Small brushed motors drive the two wheels and the side brush of a household robot. We need the gear on the motor shaft, the same for all three.

- Shaft: 2.0 mm, knurled, ending 4.0 mm above the gearbox wall.
- It drives an acetal gear with 52 teeth, module 0.5, 20° pressure angle, profile shift −0.3, at 16 mm centre distance. That gear's teeth lie 0.6 to 3.6 mm above the wall.
- Ratio of this stage: 4.33 to 1.
- Torque: up to 0.015 N m in a stall; speed up to 6,200 rpm.
- It should run quietly, without oiling, for the robot's life.
- 300,000 a year.

The ratio fixes 12 teeth. Standard teeth would be undercut at that number, so the profile is shifted by +0.3. The mating gear's −0.3 keeps the 16 mm centres.

In a stall the teeth carry 0.015 / 0.003 = 5 N. Over the 3 mm of mating face that is 5 / (3 × 0.5 × 0.3) = 11 MPa, which nylon takes. PA6 also runs quietly against acetal, and 300,000 pieces a year suit injection moulding.

The pinion is 3.8 mm long, so it covers the mating face at both ends. Its 1.95 mm bore is 0.05 mm tight on the knurled shaft, and a 0.3 mm chamfer at the motor's end leads the shaft in. Between bore and tooth root 1.55 mm of wall remains to hold the press fit.

The model, in CadQuery:

```python
"""Pinion. Its motor's end lies on z = 0, which is 0.2 mm above the gearbox wall."""

import math
import cadquery as cq

STAGE_1 = (0.5, 12, 52)
SHIFT, BACKLASH = 0.3, 0.12
PINION_L = 3.8
PINION_BORE = 1.95


def polar(centre, distance, angle):
    return centre[0] + distance * math.cos(math.radians(angle)), centre[1] + distance * math.sin(math.radians(angle))


def teeth(module, count, shift):
    """Involute teeth of 20 degrees, the first on +x."""
    pitch, pressure = module * count / 2, math.radians(20)
    base, tip, root = pitch * math.cos(pressure), pitch + module * (1 + shift), pitch - module * (1.25 - shift)
    thick = module * (math.pi / 2 + 2 * shift * math.tan(pressure)) - BACKLASH / 2

    def half(r):
        a = math.acos(min(base / r, 1))
        return math.degrees(thick / 2 / pitch + math.tan(pressure) - pressure - math.tan(a) + a)

    def spot(r, way, tooth):
        return polar((0, 0), r, 360 * tooth / count + way * half(r))

    start = max(base, root) if base > root + 0.05 else root
    middle = (start + tip) / 2
    outline = cq.Workplane("XY").moveTo(*spot(root, -1, 0))
    for k in range(count):
        if start > root:
            outline = outline.lineTo(*spot(start, -1, k))
        outline = (
            outline.threePointArc(spot(middle, -1, k), spot(tip, -1, k))
            .lineTo(*spot(tip, 1, k))
            .threePointArc(spot(middle, 1, k), spot(start, 1, k))
        )
        if start > root:
            outline = outline.lineTo(*spot(root, 1, k))
        if k < count - 1:
            outline = outline.lineTo(*spot(root, -1, k + 1))
    return outline.close()


pinion = (
    teeth(*STAGE_1[:2], SHIFT)
    .extrude(PINION_L)
    .faces("<Z")
    .workplane(origin=(0, 0, 0))
    .cskHole(PINION_BORE, PINION_BORE + 0.6, 90)
)

result = pinion
```
